We need the post that a lift's brake grips, 3,000 a year. A round holding magnet, 50 mm across, clings to its front face with 800 N and holds the carriage by friction, up to 200 N along the post. With the brake off, the magnet slides on the same face under a light spring.

Heights are from the base pad on which the post stands. The magnet's centre travels from 283 to 403 mm. A bridge plate lies on top at 434 mm. Pad and bridge each have two holes for M6 screws, 30 mm apart and centred on the post; the front face lies 6 mm ahead of that line. A plastic cover is held to the back by two M4 screws, 30 mm apart, at 175 mm. The carriage passes on both sides and leaves 54 mm at the front face. The air is that of a laboratory, with some solvent vapour.

The magnet decides the material: the post must be magnetic, so it is mild steel, plated against rust. Its shape can be a stock size, so it is bright flat bar of 50 x 12 mm, sawn to 434 mm and tapped in a jig. Nothing is milled.

The 50 mm width backs the magnet's whole face and leaves 2 mm each side to the carriage. The 12 mm thickness puts the M6 threads in the middle of the ends, with 3 mm of steel on either side and the front face 6 mm ahead of them as asked. These threads are 16 mm deep. The two M4 threads for the cover go right through, which is simpler to tap than a blind hole; at 175 mm they lie well below the magnet's lowest edge at 258 mm.

The model, in CadQuery:

```python
"""Upright. The brake's magnet clings to its front, which looks to -Y.

Heights here are from the floor, 25 mm below the base pad.
"""

import cadquery as cq

FOOT = 3
PAD_TOP = 25
STROKE = 120
CARRIAGE_Z = 226
CARRIAGE_H = 110
BRIDGE_Z = CARRIAGE_Z + CARRIAGE_H + STROKE + FOOT
UPRIGHT_W, UPRIGHT_T, UPRIGHT_Y = 50, 12, 55
UPRIGHT_BACK = UPRIGHT_Y + UPRIGHT_T / 2
UPRIGHT_PORTS = [(x, 0) for x in (-15, 15)]  # from the upright's middle
PLINTH_SCREW_Z = 200

upright = (
    cq.Workplane("XY", origin=(0, UPRIGHT_Y, PAD_TOP))
    .rect(UPRIGHT_W, UPRIGHT_T)
    .extrude(BRIDGE_Z - PAD_TOP)
    .faces("<Z").workplane(origin=(0, UPRIGHT_Y, PAD_TOP))
    .pushPoints(UPRIGHT_PORTS)
    .hole(6, 16)
    .faces(">Z").workplane(origin=(0, UPRIGHT_Y, BRIDGE_Z))
    .pushPoints(UPRIGHT_PORTS)
    .hole(6, 16)
    .faces(">Y").workplane(origin=(0, UPRIGHT_BACK, PLINTH_SCREW_Z))
    .pushPoints(UPRIGHT_PORTS)
    .hole(4, UPRIGHT_T)
)

result = upright
```
